Each arm of our lobby robot ends at the shoulder in a white ball, 64 mm across. The ball is cut off flat 24 mm out from its centre, to give access to the arm's screws. Design the piece that completes the ball.

From the ball's centre, along the shoulder axis: the cut face is at 24 mm, with a 38 mm bore that goes down to 11.5 mm. The steel shaft ends in the middle of that bore at 23 mm and is 8 mm across, with a nut 13 mm across the flats lower down. A notch in the arm's cut face, 6 mm wide and 1.5 mm deep, lets a flat tool in from below.

Staff must get it off in seconds when they swap an arm, and guests shouldn't see any fastener. It carries no load and turns with the arm. 240 a year.

The steel shaft end sits 1 mm below the cut face, so a magnet can hold the cap with nothing to see outside. An 8 x 3 mm magnet is bonded into a 12 mm boss whose end lies at 24 mm, level with the cut face and 1 mm clear of the shaft; the floor of the magnet's pocket is at 27 mm. A boss that ends at 23 mm, right against the shaft, leaves no clearance: the shaft's length may be 0.3 mm out and the printed parts some 0.2 mm, and glue behind the magnet adds to it, so on some arms the magnet lands first and the cap stands off the cut face and rocks. Shaft and print alone can take up 0.5 mm of the millimetre, which leaves 0.5 mm for the glue. Across a millimetre the magnet still pulls with a few newtons, and the cap weighs under 10 g.

The outside continues the 32 mm sphere from the 24 mm face. A spigot 37.6 mm across and 4 mm long centres it in the 38 mm bore; the 0.2 mm all round leaves room for paint. The spigot is hollowed to 34 mm, which passes the nut with plenty to spare and leaves a 1.8 mm wall. No clip or thread can wear out, and the tool in the notch only has to beat the magnet.

Printed resin gives a smooth sphere for the white paint, and 240 a year doesn't call for a mould.

CAD program (OpenSCAD, mm):

```openscad
// Ball cap. Closes the ball over the arm's screws; a magnet holds it on the shaft's end

$fn = 180;

BOND = 0.2;
BALL_X = 195;
BALL_R = 32;
CAP_BORE_D = 38;
CAP_SEAT = 24;
NUT_ROOM = 12;
SHOULDER_CHEEK_X = 144;
SHOULDER_HOUSING_L = 40;
HOUSING_NOSE_L = 5;
ARM_STOP_GAP = 1;
ARM_HUB_NOSE = HOUSING_NOSE_L + ARM_STOP_GAP / 2;
ARM_HUB_T = 9;
ARM_WEB = 8;
SHAFT_X = SHOULDER_CHEEK_X + SHOULDER_HOUSING_L;
WEB_X = SHAFT_X + ARM_HUB_NOSE + ARM_HUB_T;
ARM_NUT_X = WEB_X + ARM_WEB - 0.5;
MAGNET_D = 8;
MAGNET_T = 3;
MAGNET_GAP = 1;  // to the shaft's end, so that the cap always lands on the cut face first
eps = 0.01;

boss_end = ARM_NUT_X + NUT_ROOM + MAGNET_GAP - BALL_X;

// Round pillar along z, from start to end.
module pillar(d, start, end) {
    translate([0, 0, start])
        cylinder(d = d, h = end - start);
}

// The ball's top, above the seat.
module dome() {
    rotate_extrude()
        intersection() {
            circle(r = BALL_R);
            translate([0, CAP_SEAT])
                square(BALL_R);
        }
}

module cap() {
    difference() {
        union() {
            difference() {
                union() {
                    dome();
                    pillar(CAP_BORE_D - 0.4, CAP_SEAT - 4, CAP_SEAT + eps);
                }
                pillar(CAP_BORE_D - 4, CAP_SEAT - 4 - eps, CAP_SEAT + 1);
            }
            pillar(MAGNET_D + 4, boss_end, CAP_SEAT + 1 + eps);
        }
        pillar(MAGNET_D + BOND, boss_end - eps, boss_end + MAGNET_T);
    }
}

cap();
```
